A permanent pivot is needed between the foot of a car jack and each of its two lower arms. It passes through 10.3 mm holes in the foot's two cheeks, which are 4 mm thick and 56.8 mm apart over their outer faces, and through 10.3 mm holes in the arm's two walls just inside them. The arm swings 78° and presses with up to 21 kN, shared between its walls. Some 200 lifts are expected in ten years, on wet and salted roads. Nothing may work loose, and nobody needs to take it apart. With two in each jack, that makes 200,000 a year.

Since the joint is never opened, a rivet does the job with one piece and no thread. I cold head it from 23MnB4 bolt steel, which forms well and is strong enough here. The shank is induction-hardened for the swinging arm, while the tail stays soft so that it can be upset in place. It is painted loose and touched up after setting.

The shank is 10 mm. The arm's force crosses it in two places: 10.5 kN / 78.5 mm² = 134 MPa in shear.

Both heads are 13 mm across and 2.2 mm high once set. They overlap the 10.3 mm holes by 1.35 mm all round, which is enough, as they only keep the rivet in place. The length between the heads is 56.8 mm, the width of the foot over its cheeks.

The model, in FreeCAD:

```python
"""Base rivet."""

import FreeCAD as App
import Part
from FreeCAD import Vector

PLAY = 0.4  # between painted walls
PIN_D = 10
PIN_HEAD_D = 13
PIN_HEAD_H = 2.2
LOWER_Y = 24
BASE_T = 4
BASE_Y = LOWER_Y + PLAY + BASE_T

grip = BASE_Y

# as set: the tail is upset to a head like the first
head = PIN_HEAD_D / 2
end = grip + PIN_HEAD_H

pin = Part.makeCylinder(PIN_D / 2, 2 * grip, Vector(0, 0, -grip))
top = Part.makeCylinder(head, PIN_HEAD_H, Vector(0, 0, grip))
tail = Part.makeCylinder(head, PIN_HEAD_H, Vector(0, 0, -end))
rivet = pin.multiFuse([top, tail]).removeSplitter()

rims = [e for e in rivet.Edges if abs(e.CenterOfMass.z) > end - 0.01]
result = rivet.makeFillet(1, rims)
Part.show(result)
```
